At both ends of each shredder rotor a ring closes the stack of cutters and keeps plastic chips away from the shaft seals; it must also give a puller a hold for drawing off the tail bearing. Measured outward from the last disc, a fixed wear plate with 123 mm openings lies between 2.25 and 10.75 mm, behind it is a slot 138 mm wide and open below, and at 16.5 mm comes a shoulder or, at the tail, a sleeve, bearing out to 99 mm or more; the shoulder's fillet reaches 86 mm, and a V-ring of 112 mm sits against the ring. The shaft is a hexagon 79.8 mm across flats and turns at up to 29.6 rpm, and an M65 nut set to 350 Nm clamps the stack with about 350 / (0.2 x 0.065) = 27 kN; 480 rings are needed a year.

Chips are stopped in two steps. The 120 mm rim runs in the wear plate's opening with a gap of 1.5 mm. Behind the plate the ring widens to a flinger of 132 mm, which covers the gap and leads whatever gets through outward, to fall down the open slot. It has 3 mm to the slot's sides.

The flinger is 4 mm thick and starts 12.5 mm from the last disc, so it stays at least 1.75 mm behind the plate. Its ledge, 6 mm high, is also the puller's hold; a 1 mm fillet eases the corner under it.

The outer face backs the V-ring and carries the clamping force. A countersink of 87 mm clears the shoulder's fillet and leaves, less the corners of the hexagon, at least 1,690 mm2 of contact, or 27,000 / 1,690 = 16 MPa.

The ring is turned from 42CrMo4, given its 80 mm hexagon, then hardened and ground, as chips rub on the rim and the end faces set the stack's length.

The part in CadQuery (millimetres):

```python
"""Dirt ring."""

import math

import cadquery as cq

PITCH = 62
SIDE_GAP = 0.5
SPACER_T = PITCH / 2 + SIDE_GAP
SPACER_D, SPACER_EDGE, DIRT_RING_T, DIRT_RING_SINK_D = 120, 0.5, 16.5, 87
FLINGER_D, FLINGER_T = 132, 4  # the dirt ring's rim behind the wear plate; a puller takes it to draw the tail bearing by its inner ring
HEX_AF = 80
HEX_R = 8.5
RING_BORE_D = 75  # as turned, before the hexagon is cut


def hex_bore():
    return (
        cq.Workplane("XY")
        .polygon(6, HEX_AF / math.cos(math.pi / 6))
        .extrude(SPACER_T, both=True)
        .edges("|Z")
        .fillet(HEX_R)
    )


def dirt_ring_blank():
    """The origin is at the middle of the ring's thickness, so the last disc's face is z = -8.25.
    The flinger lies toward +Z, where a countersink clears the fillet of the shaft's shoulder."""
    bore, sink, rim, flinger, half, edge = RING_BORE_D / 2, DIRT_RING_SINK_D / 2, SPACER_D / 2, FLINGER_D / 2, DIRT_RING_T / 2, SPACER_EDGE
    return (
        cq.Workplane("XZ")
        .moveTo(bore, -half)
        .lineTo(rim - edge, -half)
        .lineTo(rim, edge - half)
        .lineTo(rim, half - FLINGER_T - 1)
        .tangentArcPoint((1, 1))
        .lineTo(flinger, half - FLINGER_T)
        .lineTo(flinger, half - edge)
        .lineTo(flinger - edge, half)
        .lineTo(sink, half)
        .lineTo(bore, half - sink + bore)
        .close()
        .revolve(360, (0, 0, 0), (0, 1, 0))
    )


blank = dirt_ring_blank()

result = blank.cut(hex_bore())
```
